- Closes the tail of a spraying drone's frame, behind a battery that is lifted straight up and out.
- Datum: midway between two M4 threaded posts, on the upper frame plate's top face; x across, y rearward, z up. The posts are at x = ±112, under the plate.
- Upper plate: 139 mm to each side from y = -39 to 4, then narrowing to 120 at its rear edge, y = 24. The lower plate has the same tail; its underside is at z = -53.
- Battery: x = ±86, back to y = 4. A ledge on its right reaches x = 122 and y = -33. All of this must pass upward freely.
- Loads: wind, handling, a knock in the van.
- Sun, rain, pesticide mist, daily rinsing.
- Seen from outside.
- 800 a year.

Sun and spray on a visible cover point to ASA, injection-moulded with 2.4 mm walls. The skirt is 290 mm wide and reaches z = -57.5, so it hides both plate edges with 4.5 mm to spare. Its sides lean 1.5 degrees for release.

The top stands 13.5 mm above the plate. It is cut out to x = ±90 and y = 8, which leaves the battery 4 mm on each side and behind. The front is open and leans 9 degrees, so that the two mould halves can shut on each other along it. At plate level it starts at y = -29, behind the battery's ledge.

Two 14 mm posts stand on the plate over the threads. Each has a 9.6 mm well that sinks the screw's head, with 2.4 mm of plastic under it. Inside corners have about half the wall as radius. A 7 mm bevel runs round the top edge.

The model, in build123d:

```python
"""Tail cover, in the drone's coordinates: the brief's datum lies at (0, 222, ROOF_Z), and the axes point the same way."""

import math
from build123d import *

MOTOR_TOP = 390
ARM_DROP = 47  # arm axis under the motor's top
ARM_Z = MOTOR_TOP - ARM_DROP
SHEET = 1.52  # frame plates and bent pieces
FRAME_GAP = 50  # between the plates
CEILING_Z = ARM_Z + FRAME_GAP / 2
ROOF_Z = CEILING_Z + SHEET
CLEAR = {3: 3.4, 4: 4.5, 5: 5.5}  # ISO 273 clearance holes
CUT = Mode.SUBTRACT
SIDES = (-1, 1)


def sin(angle):
    return math.sin(math.radians(angle))


def tan(angle):
    return math.tan(math.radians(angle))


def both(points):
    """The points and their mirror images in x."""
    return [(side * p[0], *p[1:]) for p in points for side in SIDES]


def whole(half):
    """A closed outline from its right half."""
    return [*half, *[(-p[0], *p[1:]) for p in reversed(half) if p[0]]]


def outline(points, plane=Plane.XY):
    """A face within corners (x, y) or (x, y, radius)."""
    spots, corners, edges = [Vector(p[0], p[1]) for p in points], [], []
    for k, here in enumerate(spots):
        radius = points[k][2] if len(points[k]) > 2 else 0
        back, ahead = (spots[k - 1] - here).normalized(), (spots[(k + 1) % len(spots)] - here).normalized()
        half = back.get_angle(ahead) / 2
        corners.append([here + back * (radius / tan(half)), here + (back + ahead).normalized() * (radius / sin(half) - radius),
                        here + ahead * (radius / tan(half))] if radius else [here])
    for before, corner in zip(corners[-1:] + corners, corners):
        if (corner[0] - before[-1]).length > 1e-6:
            edges.append(Edge.make_line(before[-1], corner[0]))
        if len(corner) > 1:
            edges.append(Edge.make_three_point_arc(*corner))
    return plane * Face(Wire(edges))


def inset(points, by):
    """An anticlockwise outline moved inward."""
    spots, moved = [Vector(p[0], p[1]) for p in points], []
    for k, here in enumerate(spots):
        a, b = (here - spots[k - 1]).normalized(), (spots[(k + 1) % len(spots)] - here).normalized()
        spot = here + Vector(-a.Y - b.Y, a.X + b.X) * (by / (1 + a.dot(b)))
        radius = points[k][2] if len(points[k]) > 2 else 0
        moved.append((spot.X, spot.Y, radius and max(radius - by * math.copysign(1, a.cross(b).Z), 0.5)))
    return moved


def tapered(points, z0, z1, draft):
    """A prism on an outline that shrinks by its draft from z0 to z1."""
    ends = outline(points, Plane.XY.offset(z0)), outline(inset(points, abs(z1 - z0) * tan(draft)), Plane.XY.offset(z1))
    return Solid.make_loft([end.outer_wire() for end in ends], ruled=True)


def peg(d, z0, z1, draft=0, at=(0, 0)):
    """A round boss or pin, d across at z0, that shrinks by its draft toward z1."""
    plane, length = Plane((*at, z0), x_dir=(1, 0, 0), z_dir=(0, 0, z1 - z0)), abs(z1 - z0)
    return Solid.make_cone(d / 2, d / 2 - length * tan(draft), length, plane) if draft else Solid.make_cylinder(d / 2, length, plane)


CANOPY_WALL = 2.4
TAIL_TOP, TAIL_RIM, TAIL_BEVEL, TAIL_FRONT = 383, 312, 7, 196
TAIL_PLAN = whole([(145, TAIL_FRONT - 30), (145, 229, 12), (124, 254, 12)])  # the outside at the rim
TAIL_POSTS = both([(112, 222)])
TAIL_NOTCH = whole([(90, TAIL_FRONT - 40), (90, 230, 8)])
TAIL_OPENING = [(100, 300), (TAIL_FRONT - 14, 300), (TAIL_FRONT, 390), (100, 390)]  # y, z: the open front leans back


def tail_body(wall=0):
    knee = TAIL_TOP - TAIL_BEVEL
    lean = (knee - TAIL_RIM) * tan(1.5)
    rows = [(TAIL_RIM - wall, wall), (knee - 0.41 * wall, lean + wall), (TAIL_TOP - wall, lean + TAIL_BEVEL + 0.41 * wall)]
    return Solid.make_loft([outline(inset(TAIL_PLAN, by), Plane.XY.offset(z)).outer_wire() for z, by in rows], ruled=True)


def tail_room():
    with BuildPart() as room:
        add(tail_body(CANOPY_WALL))
        add([peg(14, ROOF_Z, TAIL_TOP, -2, at) for at in TAIL_POSTS], mode=CUT)
        fillet([e for e in room.edges() if e.bounding_box().size.Z < 0.1 and e.center().Z > ROOF_Z + 1], CANOPY_WALL / 2)
    return room.part


def tail_opening():
    with BuildPart() as opening:
        extrude(outline(TAIL_OPENING, Plane.YZ), 160, both=True)
    return opening.part


with BuildPart() as cover:
    add(tail_body())
    add(tail_room(), mode=CUT)
    add(tapered(TAIL_NOTCH, ROOF_Z, TAIL_TOP + 1, -2), mode=CUT)
    add(tail_opening(), mode=CUT)
    with BuildPart(mode=CUT) as wells:
        add([peg(9.6, ROOF_Z + CANOPY_WALL, TAIL_TOP + 1, -2, at) for at in TAIL_POSTS])
        fillet(wells.edges().group_by(Axis.Z)[0], 0.8)
    add([peg(CLEAR[4], ROOF_Z - 1, TAIL_TOP, at=at) for at in TAIL_POSTS], mode=CUT)

result = cover.part
```
